- Upper case of a two-plate bench centrifuge, with loading opening and control panel; 3,000 a year; alcohol, spills.
- Datum, mm: rotor axis; bench z=0; rear +y.
- Base: edge z=37, x ±112.5, y −144 to 111; lip 3 high, 1.75 inside. Screws at (±75,−101), z=45, and rear x=±39, z=45.
- Rotor disc: radius 81, top z=175, sways 4.
- Guard bowl: rim radius 87.5 to 88.6, top z=177; foam 2.5x4 between.
- Lid: 188 square, edge z=193.4; lugs 4 wide, pins 3x12 at (±50,93), z=177; opens 105°.
- Latch: 20 wide, pin 3x28 at (0,−93.5), z=177; swings 15°, stopped both ways.
- Sprung pins, 3.4 thick, rising 3: (±88.2,55.8), (±84.7,65.2).
- Tray: top z=175.4; screws (0,94.5), (±79,73), (±92,35), (±74,−62), (−36,−88), (23.7,−93.6).
- Panel, measured from its own centre: film 0.25 thick; window 52x13.5, over a pane 57x18.5x1; keys (±46.5,0), (±34.7,±6.5); board 9.5 below, its rear edge at 21, screws (±57,2), (0,17).
- Gutter over the drive board: x ±58, y −107 to −79, top z=40.

Nearly everything the user touches meets in this shell, so it is one ABS moulding, 3 mm thick and drawn upward. The panel slopes 13° toward the user. Its board's screw holes therefore slant, and they are drilled in a jig with the two rear ones.

The opening's collar has a bore of 85.5 radius, 4.5 outside the disc, which leaves room for its 4 of sway. The collar's lip hangs to z=173.4, 3.6 inside the bowl's rim, so drips land in the bowl. The shoulder behind it, at z=179.8, lets the rim press the 4 mm foam by 1.2.

The hinge and latch pins lie in saddles open at the bottom. They need no side cores, and the tray shuts them. The ends of the hinge slots stop the lid at 105°.

Round the opening the deck stands 3.5 above the lid's seat, so liquid on the seat does not run into the opening. The panel's film lies flush in a recess of its own thickness.

The rib under the latch drips into the gutter. Water runs down its rear face, away from the display board, to a tip at z=52, nearly 5 below the board. A rib that ended at z=58 would have its tip 0.9 from the board's rear edge, and a hanging drop of water, about 3 across, would wet the board. Past the longer rib the board goes in about 1 further forward and slides back.

CAD program (build123d, mm):

```python
"""Housing."""

import functools
import math
from build123d import *

HULL = (112.5, -144, 111, 520, 450, 44, 56)
LID = (94, -94, 94, 380, 380, 46, 46)
SEAM = 37
RIM = 193
DECK = 196.5
TOP = 215
WALL = 3
DRAFT = 0.6
HULL_DRAFT, TOWER_DRAFT, TOWER_OUT, SHOULDER = 2.3, 1.7, 12, 50
LEDGE_Y, LEDGE_Z, LEDGE_TILT = -127, 62.8, 13
STEP_Y, STEP_Z, STEP_TILT, STEP_R = -42, 180, 73, 50
DECK_IN, BORE_TOP_R, BORE_R, DRIP_Z = 3.7, 87.3, 85.5, 173.4
DRIP_R = 87.15
COLLAR_R = 89.5
GROOVE_R = 90
GROOVE_Z = 179.8
RIM_HOLES, SEAM_GROOVE = [(-81, -71), (81, -71)], 0.6
LIP = 3
PIVOT_Z = 177
PIVOT_HOLE = 3.15
HINGE_X = 50
HINGE_Y = 93
HINGE_SLOT = 6
HINGE_FRONT = 81
HUB_R = 3.5
HUB_SLOT = 4.5  # the slots close in on the lugs' hubs
HINGE_PIN, LATCH_PIN = 12, 28
LATCH_Y, LATCH_W, LATCH_SWING, LATCH_LIP = -93.5, 20, 15, (-11.5, 2.5)
PIN_D, PIN_ANGLES, PIN_LIFT = 3.4, (14, 27), 3
PIN_COLLAR_Z = 182.5
TRAY_TOP = 175.4
LOCK_TIP = (10.5, -94.5)
LOCK_TURN = 14
LOCK_TRAY_SCREW = (13, -2.3)
WINDOW, KEY_RISE = (52, 13.5), 0.5
FILM = 0.254
KEYS = {"flash": (-46.5, 0, 13), "speed up": (-34.7, 6.5, 11), "speed down": (-34.7, -6.5, 11),
        "time up": (34.7, 6.5, 11), "time down": (34.7, -6.5, 11), "start": (46.5, 0, 13)}
PANE = (57, 18.5, 1)
KEY_H = 9.5
KEY_GAP = 0.2
BOARD_T = 1.6
PANEL_SCREWS, PANEL_PILOT = [(-57, 2), (57, 2), (0, 17)], 7.7
PANEL_BOARD_Z = KEY_RISE - FILM - KEY_GAP - KEY_H - BOARD_T
WELLS = [(-75, -101, 45), (75, -101, 45), (-75, 70, 20), (75, 70, 20)]  # x, y, top; the front two take screws
REAR_SCREW_ANGLES = (-5, 5)
REAR_SCREW_Z = 45
GUARD_LEAD = 1.5
PILOT, CLEAR, BOSS = 2.3, 3.2, 6.4


def tan(degrees):
    return math.tan(math.radians(degrees))


def polar(r, degrees, x=0, y=0):
    return x + r * math.cos(math.radians(degrees)), y + r * math.sin(math.radians(degrees))


def on_lid_corner(degrees, inset):
    """A place on the lid's rear right corner, so far inside its edge."""
    half, side_r, corner_r = LID[0], LID[3], LID[5]
    centre = (half - side_r + math.sqrt(2 * (side_r - corner_r) ** 2 - (side_r - half) ** 2)) / 2
    return polar(corner_r - inset, degrees, centre, centre)


LEDGE = Plane(Location((0, LEDGE_Y, LEDGE_Z), (LEDGE_TILT, 0, 0)))
PINS = [(side * x, y) for x, y in (on_lid_corner(a, 1.4) for a in PIN_ANGLES) for side in (-1, 1)]  # the first two press switches
REAR_LUGS = [Location((0, HULL[2] - HULL[4]), a) * Pos(0, HULL[4]) for a in REAR_SCREW_ANGLES]
REAR_SCREWS = [at * Location((0, (SEAM - REAR_SCREW_Z) * tan(HULL_DRAFT), REAR_SCREW_Z), (HULL_DRAFT - 90, 0, 0)) for at in REAR_LUGS]
LOCK_LINE = Location(LOCK_TIP, LOCK_TURN)
TRAY_SCREWS = [(0, 94.5), (-79, 73), (79, 73), (-92, 35), (92, 35), (-74, -62), (74, -62), (-36, -88), tuple((LOCK_LINE * Pos(LOCK_TRAY_SCREW)).position)[:2]]


def plan(shape, inset=0):
    """Four flat arcs with round corners, moved in by inset."""
    half, front, back, side_r, end_r, front_r, rear_r = shape
    with BuildSketch() as outline:
        Rectangle(600, 600)
        for x, y, r, turn in ((half - side_r, 0, side_r, 180), (side_r - half, 0, side_r, 0), (0, front + end_r, end_r, 90), (0, back - end_r, end_r, -90)):
            with Locations(Location((x, y), turn)):
                Circle(r - inset, mode=Mode.INTERSECT)
        fillet(outline.vertices().sort_by(Axis.Y)[:2], front_r - inset)
        fillet(outline.vertices().sort_by(Axis.Y)[-2:], rear_r - inset)
    return outline.sketch


def stack(shape, *rows):
    """A solid through an outline at rows of (z, inset)."""
    with BuildPart() as solid:
        loft([Pos(0, 0, z) * plan(shape, inset) for z, inset in rows], ruled=True)
    return solid.part


def post(d, root, tip, draft=DRAFT):
    """A round post or core pin along z, d across at its tip and wider toward its root."""
    radii = (d / 2 + abs(tip - root) * tan(draft), d / 2)
    return Solid.make_cone(*radii[::1 if tip > root else -1], abs(tip - root), Plane.XY.offset(min(root, tip)))


def rib(x0, x1, y0, y1, root, tip, draft=DRAFT):
    """A rib or steel blade along z, of these sizes at its tip and wider toward its root."""
    grow = 2 * abs(tip - root) * tan(draft)
    ends = [Face.make_rect(abs(x1 - x0) + g, abs(y1 - y0) + g, Plane(((x0 + x1) / 2, (y0 + y1) / 2, z))) for z, g in ((root, grow), (tip, 0))]
    return Solid.make_loft([end.outer_wire() for end in ends], ruled=True)


def drilled(d, depth):
    """A drill's hole up z, with its point."""
    with BuildPart() as hole:
        with BuildSketch(Plane.XZ):
            Polygon((0, 0), (d / 2, 0), (d / 2, depth), (0, depth + 0.3 * d), align=None)
        revolve(axis=Axis.Z)
    return hole.part


def level(part, z):
    """The edges that lie flat at height z."""
    return part.edges().filter_by(lambda e: abs(e.bounding_box().min.Z - z) < 0.01 and abs(e.bounding_box().max.Z - z) < 0.01)


@functools.cache
def housing_form(inset=0):
    """The housing's outside, or with inset the room in it: a hull cut down to the ledge, round a tower, under one shoulder."""
    low, high = SEAM - inset, RIM + 1
    ledge_z, step_z = LEDGE_Z - inset * math.hypot(1, tan(LEDGE_TILT)), STEP_Z - inset * math.hypot(1, tan(STEP_TILT))
    knee_y = (ledge_z - step_z + STEP_Y * tan(STEP_TILT) - LEDGE_Y * tan(LEDGE_TILT)) / (tan(STEP_TILT) - tan(LEDGE_TILT))
    slope = lambda z: (z, inset * math.hypot(1, 1 / tan(SHOULDER)) - 1 - (RIM - z) / tan(SHOULDER))
    with BuildPart() as form:
        add(stack(HULL, *[(z, inset + (z - SEAM) * tan(HULL_DRAFT)) for z in (low, high)]))
        with BuildSketch(Plane.YZ) as scoop:
            Polygon(*[(y, ledge_z + (y - LEDGE_Y) * tan(LEDGE_TILT)) for y in (-160, knee_y)], (STEP_Y + (TOP - step_z) / tan(STEP_TILT), TOP), (-160, TOP), align=None)
            fillet(scoop.vertices().sort_by(Axis.X)[2], STEP_R + inset)
        extrude(amount=130, both=True, mode=Mode.SUBTRACT)
        if not inset:
            fillet(form.edges(Select.NEW).filter_by(lambda e: e.center().Z < RIM), 2.4)
        add(stack(LID, *[(z, inset - TOWER_OUT + (z - SEAM) * tan(TOWER_DRAFT)) for z in (low, high)]))
        if not inset:
            fillet(form.edges(Select.NEW).filter_by(lambda e: SEAM + 1 < e.center().Z < RIM), 3)
        add(stack(LID, (low - 1, slope(110)[1]), slope(110), slope(RIM - inset)), mode=Mode.INTERSECT)
        if not inset:
            fillet(form.edges(Select.NEW).filter_by(lambda e: STEP_Z - 10 < e.center().Z < RIM - 1), 2)
        add(stack(LID, (RIM - inset, DECK_IN + inset), (DECK - inset, DECK_IN + inset + 0.4)))
        if not inset:
            fillet(level(form, DECK), 1.2)
    return form.part


def overlay_outline():
    with BuildSketch() as outline:
        with BuildLine():
            RadiusArc((58, -9.5), (96, 22.5), -48)
            Line((96, 22.5), (64, 22.5))
            mirror(about=Plane.YZ)
            ThreePointArc((-58, -9.5), (0, -14), (58, -9.5))
            ThreePointArc((-64, 22.5), (0, 14.5), (64, 22.5))
        make_face()
        fillet(outline.vertices().filter_by(lambda v: abs(v.X) > 90), 5)
    return outline.sketch


def hinge_slots():
    """They end where the open lid's lugs come to rest."""
    steps = ((HINGE_SLOT, PIVOT_Z + HUB_R), (HUB_SLOT, PIVOT_Z - HUB_R))
    return [rib(x - w / 2, x + w / 2, HINGE_FRONT, HULL[2], TOP, z) for x in (-HINGE_X, HINGE_X) for w, z in steps]


drilled_holes = True

sill = PIVOT_Z + LATCH_LIP[1] * math.hypot(1, tan(LATCH_SWING)) - 8.2 * tan(LATCH_SWING)  # the pressed latch stops on it
board_top = PANEL_BOARD_Z + BOARD_T
with BuildPart() as inside:
    with Locations(*[LEDGE.from_local_coords((u, v - 0.9, board_top)) for u, v in PANEL_SCREWS]):
        add(post(BOSS + 0.6, 12, -2))
    split(bisect_by=LEDGE.offset(board_top))
    with Locations(*TRAY_SCREWS):
        add(post(BOSS, DECK, TRAY_TOP))
    with Locations(*PINS):
        add(post(7, DECK, PIN_COLLAR_Z + 1.5 + PIN_LIFT))  # guides, which stop the pins' collars
    for x, y, top in WELLS[:2]:
        add(Pos(x, y) * post(7.5, top + 35, top))
    add(rib(-15, 15, -103.4, -102.4, 72, 52))  # what runs down the wall under the latch drips off here, below the display board, into the gutter
    for side in (-1, 1):
        add(rib(side * (HINGE_X - 5.5), side * (HINGE_X + 5.5), HINGE_FRONT - 2.5, HULL[2], DECK, TRAY_TOP))
        add(rib(side * (LATCH_W / 2 + 1), side * (LATCH_W / 2 + 3), -105, -BORE_R, DECK, TRAY_TOP))
    add(post(2 * GROOVE_R, DRIP_Z, GROOVE_Z), mode=Mode.SUBTRACT)
    add(housing_form(WALL / 2), mode=Mode.INTERSECT)
with BuildPart() as housing:
    add(housing_form())
    add(housing_form(WALL), mode=Mode.SUBTRACT)
    add(stack(HULL, (SEAM, 1.5), (SEAM + LIP, 1.65)), mode=Mode.SUBTRACT)  # it stands on the base's lip, and leaves a groove at the seam
    split(bisect_by=Plane.XY.offset(SEAM + SEAM_GROOVE))
    add(inside.part)
    # Collar round the opening. Its lip hangs into the guard bowl, and the gasket sticks on the shoulder behind the lip
    with BuildSketch(Plane.XZ):
        Polygon((BORE_R - 1, DRIP_Z), (DRIP_R - 0.7, DRIP_Z), (DRIP_R - 0.1, DRIP_Z + GUARD_LEAD), (DRIP_R, GROOVE_Z), (COLLAR_R, GROOVE_Z), (COLLAR_R + 0.2, RIM + 1), (BORE_R - 1, RIM + 1), align=None)
    revolve(axis=Axis.Z)
    with BuildSketch(Plane.XZ):
        Polygon((0, DRIP_Z), (BORE_R, DRIP_Z), (BORE_TOP_R, DECK - 0.8), (BORE_TOP_R + 0.8, DECK), (0, DECK), align=None)
    revolve(axis=Axis.Z, mode=Mode.SUBTRACT)
    # Hinge slots, latch window and the saddles of their pins
    add(hinge_slots(), mode=Mode.SUBTRACT)
    add(rib(-LATCH_W / 2 - 0.4, LATCH_W / 2 + 0.4, -110, DECK_IN - LID[0] + 0.2, TOP, sill), mode=Mode.SUBTRACT)
    for x, y, length in ((-HINGE_X, HINGE_Y, HINGE_PIN), (HINGE_X, HINGE_Y, HINGE_PIN), (0, LATCH_Y, LATCH_PIN)):
        with BuildSketch(Plane.YZ.offset(x)), Locations((y, PIVOT_Z - 2)):
            SlotCenterToCenter(4, PIVOT_HOLE, rotation=90)
        extrude(amount=length / 2 + 1, both=True, mode=Mode.SUBTRACT)
    with Locations(*PINS):
        add(post(PIN_D + 0.3, PIN_COLLAR_Z, RIM), mode=Mode.SUBTRACT)
    with Locations(*[(x, y, RIM) for x, y in RIM_HOLES]):
        Cylinder(1, 3, mode=Mode.SUBTRACT)
    # Arrow for the way the rotor runs
    with BuildSketch(Plane.XY.offset(DECK)), Locations(Location((67.5, 68), 133)):
        Polygon((-12, -1.8), (5, -1.8), (5, -4.5), (12, 0), (5, 4.5), (5, 1.8), (-12, 1.8), align=None)
    extrude(amount=0.4)
    # Control panel: recesses for overlay and pane, window, key holes
    with BuildSketch(LEDGE):
        add(overlay_outline())
        offset(amount=0.3)
    extrude(amount=-FILM, mode=Mode.SUBTRACT)
    with BuildSketch(LEDGE.offset(-FILM - PANE[2])):
        RectangleRounded(PANE[0] + 0.6, PANE[1] + 0.8, 1.3)
    extrude(amount=2, dir=(0, 0, 1), mode=Mode.SUBTRACT)
    with BuildSketch(LEDGE.offset(-WALL)):
        RectangleRounded(WINDOW[0] + 1, WINDOW[1] + 1, 1)
        with Locations(*[(u, v - 0.3) for u, v, d in KEYS.values()]):
            Circle(4)
    extrude(amount=WALL + 1, dir=(0, 0, 1), mode=Mode.SUBTRACT)
    # Screw holes
    with Locations(*TRAY_SCREWS):
        add(post(PILOT, TRAY_TOP, RIM - 4, 0.3), mode=Mode.SUBTRACT)
    for x, y, top in WELLS[:2]:
        add(Pos(x, y) * post(2.6, top, top + 19, 0.3), mode=Mode.SUBTRACT)
    if drilled_holes:
        with Locations(LEDGE.offset(board_top)), Locations(*PANEL_SCREWS):
            add(drilled(PILOT, PANEL_PILOT), mode=Mode.SUBTRACT)
        with Locations(*REAR_SCREWS):
            Cylinder(CLEAR / 2, 3 * WALL, mode=Mode.SUBTRACT)

result = housing.part
```
